We need 1500 of these a year, five for each robot, to close the ends of the arm's pivots in a vacuum chamber. Each lies in a round recess, 28.4 mm across, on a seat 1.7 mm below the arm's face, and may not stand out of that face, because the lower arms pass 2 mm above the robot's collar. In the middle is the end of a 17 mm steel shaft with an M4 thread, 8 mm deep. At some pivots the part seats on that end and holds down a wave washer, 17.2 by 22 mm, with 50 N. At others the shaft ends 0.3 mm lower, and the part must clamp the arm itself, round its 17 mm bore. A keyway, 5 mm wide and open at both ends, runs along that bore. No air may stay trapped behind it, and it has to come off for service.

One piece for both duties means a disc with its own stud, turned from 303 bar. At 1500 a year that suits a bar lathe.

The disc is 27.5 mm across and 1.7 mm thick. It fills the recess flush, with 0.45 mm of room round it, and covers both the 22 mm washer and the rim of the arm's bore.

The stud is M4 and ends 7 mm below the disc, inside the 8 mm thread even where the shaft is highest. Next to the disc it is relieved to 3 mm over a length of 1.5 mm, so the thread never binds before the face seats.

A screw head would stand out or need a thicker disc. Two holes of 2 mm, 22 mm apart, take a pin spanner instead. They go right through, so they also vent the recess where there is a wave washer. Where the part clamps the arm, the gap over the shaft vents through the keyway. Behind a plain stud, air can only creep out along the thread and, where the disc seats on the shaft, under its face, which is a weak spot in pump-down: at least 8 mm³ lies in the last 1 mm of the thread, and 2 mm³ round the relief. A hole on the axis frees the tip alone. So a 1 mm hole runs right through disc and stud, 1.8 mm off the axis. It opens into the relief and leaves a channel down the stud's thread, which reaches 0.3 mm inside the crests of the shaft's thread, so no air stays trapped. It takes only 0.2 mm off one side of the relief. It is drilled before the stud is turned, while the drill still stands in full metal, and the burrs are brushed out of the thread.

The model, in CadQuery:

```python
"""Pivot cap. Its stud screws into the pivot's end, and its face holds the wave washer or the keyed arm.

Heights count from that face, which lies 1.7 mm below the arm's face; up is out of the arm.
"""

import cadquery as cq

STUD_RELIEF = 1.5
CAP_D, CAP_T, CAP_STUD, CAP_HOLE_D, CAP_HOLES = 27.5, 1.7, 7, 2, [(-11, 0), (11, 0)]
CAP_VENT_D, CAP_VENT = 1, [(0, 1.8)]  # off the axis, so that it opens into the relief and the thread


cap = (
    cq.Workplane("XY")
    .circle(CAP_D / 2)
    .extrude(CAP_T)
    .faces(">Z")
    .edges()
    .chamfer(0.3)
    .faces("<Z")
    .workplane()
    .circle(1.5)
    .extrude(STUD_RELIEF)
    .faces("<Z")
    .workplane()
    .circle(2)
    .extrude(CAP_STUD - STUD_RELIEF)
    .faces("<Z")
    .edges()
    .chamfer(0.5)
)

top = cap.faces(">Z").workplane(origin=(0, 0, CAP_T))
cap = top.pushPoints(CAP_HOLES).hole(CAP_HOLE_D)  # for a pin spanner, and vents the recess at a wave washer
cap = cap.pushPoints(CAP_VENT).hole(CAP_VENT_D)  # vents the shaft's thread; drilled before the stud is turned

result = cap
```
